- Carries two hydraulic valve blocks above the rod head of a drilling rig, and ties the tops of the sledge's two side plates.
- Datum: the drill axis at the side plates' top edge, x sideways, y toward the mast.
- The side plates are 20 mm thick, centred at x = ±290. Their top edges run from y = −40 to 364.
- Each valve block weighs 16 kg and is centred at (±165, 20). It has four M10 screws on 150 × 130 mm.
- A 42 mm flushing hose comes down the drill axis, a 12 mm cable rises to the valves near (185, 205), and a sensor lead passes near (−60, 180).
- Other hoses hang at x = 323 and beyond, in a clamp that starts at x = 321.
- It must come off to let the head out upward.
- Vibration, oil and mud.
- 40 a year.

The valves are light for this span, so threads and stiffness set the thickness, not stress. A 15 mm plate gives the M10 screws 1.5 diameters of thread, with no nuts to hold underneath. It is laser cut from S355 and stays flat, because nothing is welded to it.

At 610 × 380 mm it spans both side plates and ends 16 mm before the hanging hoses' clamp. Four 11 mm holes, two over each side plate, take screws into their top edges. Once the pressure is off, and the flushing hose, the valves' six hoses (two from the pump, four to the head's motors) and both cables are parted, undoing those frees the way to the head.

A 100 mm hole on the drill axis gives the flushing hose 29 mm all round, since it moves as it bends. A slot of 440 × 110 mm toward the mast passes the sensor's lead and the valves' cable, and takes out weight. Corners are rounded and edges broken, because hoses lie close by.

The model, in build123d:

```python
"""Valve bridge. The drill axis lies at x = 0, y = AXIS_Y, and the side plates' top edge at z = 0."""

import math
from build123d import *

SIDES, CUT = (1, -1), Mode.SUBTRACT


def grid(dx, dy, centre=(0, 0)):
    return sorted({(centre[0] + i * dx / 2, centre[1] + j * dy / 2) for i in SIDES for j in SIDES})


CLEAR = {3: 3.4, 5: 5.5, 6: 6.6, 8: 9, 10: 11, 12: 13.5, 16: 17.5, 20: 22}  # ISO 273, medium
EDGE_BREAK = 0.3  # on the cut edges that a hand meets
AXIS_Y = -520
CHEEK_X = 280
BRIDGE_BOLT_YS = (-250, -520)
CARRIAGE_X = CHEEK_X + 25
MANIFOLD_AT = (165, -500)
MANIFOLD_BOLTS = grid(150, 130)


def outline(*corners, mode=Mode.ADD):
    """A polygon; a third number rounds that corner."""
    points, edges, ends = [Vector(c[:2]) for c in corners], [], []
    for k, c in enumerate(corners):
        p, a, b = points[k], (points[k - 1] - points[k]).normalized(), (points[(k + 1) % len(points)] - points[k]).normalized()
        r, half = c[2] if len(c) > 2 else 0, math.radians(a.get_angle(b)) / 2
        ends.append((p + a * (r / math.tan(half)), p + b * (r / math.tan(half))))
        if r:
            edges.append(Edge.make_three_point_arc(ends[k][0], p + (a + b).normalized() * (r / math.sin(half) - r), ends[k][1]))
    add(Face(Wire(edges + [Edge.make_line(ends[k - 1][1], ends[k][0]) for k in range(len(ends)) if (ends[k - 1][1] - ends[k][0]).length > 1e-6])), mode=mode)


def panel(x0, x1, y0, y1, r=0, mode=Mode.ADD):
    outline((x0, y0, r), (x1, y0, r), (x1, y1, r), (x0, y1, r), mode=mode)


def moved(points, centre):
    return [(x + centre[0], y + centre[1]) for x, y in points]


def holes(d, points):
    with Locations(*points):
        Circle(d / 2, mode=CUT)


def break_edges(edges):
    """Chamfers cut edges; the screws' holes stay square."""
    chamfer([e for e in edges if not (e.is_closed and e.radius < 15)], EDGE_BREAK)


def rims(plate):
    return plate.faces().filter_by(Axis.Z).edges()


with BuildPart() as p:
    with BuildSketch():
        panel(-CARRIAGE_X, CARRIAGE_X, -600, -220, 20)
        holes(CLEAR[10], [(side * (CHEEK_X + 10), y) for side in SIDES for y in BRIDGE_BOLT_YS])
        holes(10, [p for side in SIDES for p in moved(MANIFOLD_BOLTS, (side * MANIFOLD_AT[0], MANIFOLD_AT[1]))])
        holes(100, [(0, AXIS_Y)])
        panel(-220, 220, -380, -270, 40, CUT)
    extrude(amount=15)
    break_edges(rims(p))

result = p.part
```
